- Rear cover of a driverless vehicle, and the place where fitters operate it by gloved hand or boot, pressing with up to 150 N.
- Datum: vehicle centre line and floor. Cover from 25 to 235 mm high, between corner posts 476 mm apart.
- Behind it run two 30 mm rails, at 30 to 60 mm and 200 to 230 mm high. M5 threads: 0 and ±215 mm across at 215 mm high, ±228 mm at 45 mm high.
- To carry: two 80 mm mushrooms (start, emergency stop), three 30 mm buttons and a 25 mm key switch, all with 22 mm barrels and 29 mm ring nuts behind; two M12 charging sockets; one M4 bonding terminal that needs bare metal.
- The stop must not be confused with the start.
- Yearly need: 40.

All the controls mount through round holes, so this is one flat laser-cut sheet of 2 mm 5052-H32, 475 x 210 mm, anodised with the bonding spot masked.

The five push controls share a row 181 mm above the floor. Their ring nuts end 4.5 mm below the upper rail, so a boot's push on the middle of a mushroom lands 19 mm from firm support. For 150 N the moment is 150 x 19 x 121 / 140 = 2.5 N m; on an 80 mm strip less its 22.3 mm hole that is 64 MPa. A push on the mushroom's lower rim, 40 mm further down, is worse: the lower rail then takes 150 x 59 / 140 = 63 N, and at the lower edge of the ring nut, 106.5 mm above that rail, the moment is 6.7 N m. On the full 80 mm strip that is 126 MPa, still below the 160 MPa at which 5052-H32 may yield.

The two mushrooms sit at the far ends, 282 mm apart, with the small buttons between them. A boot aimed at one is then well away from the other, and 34 mm stays free between each mushroom and the next button. Distance does not tell which is which, so the stop is red and the start black. The stop also needs a yellow ground, which the plain anodised sheet lacks, so a yellow adhesive foil disc of 100 mm with a 22.3 mm hole goes on the outer face behind the stop, which is the right-hand mushroom as seen from behind the vehicle. The disc shows 10 mm all round the mushroom, ends 4 mm below the sheet's upper edge and 24 mm from the next button, and is clamped under the stop's base. The sockets, 26 mm apart, and the key switch go below the row near the centre line, clear of a boot on either mushroom.

The part in FreeCAD (millimetres):

```python
"""Control panel."""

import FreeCAD as App
import Part
from FreeCAD import Vector

WIDTH = 600
HEIGHT = 210
CLEARANCE = 25
FLOOR_T, FRAME_T, PANEL_T = 5, 5, 2  # thicknesses
FLOOR_Z, TOP_Z = CLEARANCE + FLOOR_T, CLEARANCE + HEIGHT
CLEAR = {3: 3.4, 4: 4.5, 5: 5.5, 6: 6.6, 8: 9}  # ISO 273 medium
RAIL = 30
RAIL_X = WIDTH / 2 - PANEL_T - RAIL / 2
POST_W = 2 * RAIL
POST_X = RAIL_X - RAIL / 2
LOW_Z, HIGH_Z = FLOOR_Z + RAIL / 2, TOP_Z - FRAME_T - RAIL / 2
END_L = 2 * POST_X - POST_W
PANEL_GAP = 0.5
BUTTON_Z, MUSHROOM_X, BUTTON_X = 181, 141, 52
OPERATOR_HOLE = 22.3
SOCKET_X = 13
SOCKET_Z = 132
SOCKET_HOLE = 12.2
KEY_Z = 98
BOND_X, BOND_Z = -82, 195
END_PANEL_SCREWS = [(-215, HIGH_Z), (0, HIGH_Z), (215, HIGH_Z), (-228, LOW_Z), (228, LOW_Z)]
BOTH = (-1, 1)


def panel(length, holes):
    """A flat panel, its lower edge at y = CLEARANCE; holes: (diameter, places)."""
    width = length - 2 * PANEL_GAP
    sheet = Part.makeBox(width, HEIGHT, PANEL_T, Vector(-width / 2, CLEARANCE, 0))
    corners = [e for e in sheet.Edges if e.BoundBox.ZLength > PANEL_T / 2]
    sheet = sheet.makeFillet(1, corners)
    cutters = [Part.makeCylinder(d / 2, PANEL_T + 2, Vector(x, y, -1))
               for d, places in holes for x, y in places]
    return sheet.cut(cutters)


# The stop goes in at +MUSHROOM_X, on a yellow foil disc of 100 mm
row = [(x, BUTTON_Z) for x in (-MUSHROOM_X, -BUTTON_X, 0, BUTTON_X, MUSHROOM_X)]

result = panel(END_L, [(CLEAR[5], END_PANEL_SCREWS), (OPERATOR_HOLE, row + [(0, KEY_Z)]),
                     (SOCKET_HOLE, [(s * SOCKET_X, SOCKET_Z) for s in BOTH]), (CLEAR[4], [(BOND_X, BOND_Z)])])
Part.show(result)
```
